- Job: hold two side plates apart inside a robot's head, and carry something across them.
- Datum: the middle of the gap. The plates' inner faces stand 39 mm apart, and one 2.9 mm screw, 9.5 mm long, comes through each 3 mm plate on the centre line.
- In two places the bar carries one edge of a circuit board; in a third it holds the back of the head's shell. Both use two 2.9 mm screws, 20 mm apart, and bear 8 mm from the centre line.
- The board's solder joints need 3 mm of air beneath them.
- Loads: a light board, or a shell with a wig of 0.22 kg.
- Indoors. 60 a year.

All three places share one pattern, so one bar does them all. Metal would need four tapped holes in two directions. Sintered PA12 comes with its pilot holes, and thread-forming screws cut their own threads in it.

The body is a 10 mm square, 39 mm long. Two bosses of 6.5 mm stand 3 mm above it, which puts their tops at the required 8 mm and gives the solder joints their air.

The pilots are 2.3 mm. Those in the ends go 7.5 mm deep. Those in the bosses go 11 mm deep and leave a 2 mm floor. The end holes stop 0.85 mm short of the boss holes, so screws longer than 9.5 mm must not be used in the ends.

The part in CadQuery (millimetres):

```python
"""Head bar."""

import cadquery as cq

PILOT = {2.2: 1.7, 2.9: 2.3}  # for thread-forming screws in nylon

PLATE_X = 19.5
BAR, BAR_SCREWS = 10, (-10, 10)


def make_head_bar():
    screws = [(x, 0) for x in BAR_SCREWS]
    bar = (
        cq.Workplane("XY")
        .box(2 * PLATE_X, BAR, BAR)
        .faces(">Z")
        .workplane(origin=(0, 0, 0))
        .pushPoints(screws)
        .circle(6.5 / 2)
        .extrude(3)
        .faces(">Z")
        .workplane(origin=(0, 0, 0))
        .pushPoints(screws)
        .hole(PILOT[2.9], 11)
    )
    for side in (">X", "<X"):
        bar = bar.faces(side).workplane(origin=(0, 0, 0)).hole(PILOT[2.9], 7.5)
    return bar


result = make_head_bar()
```
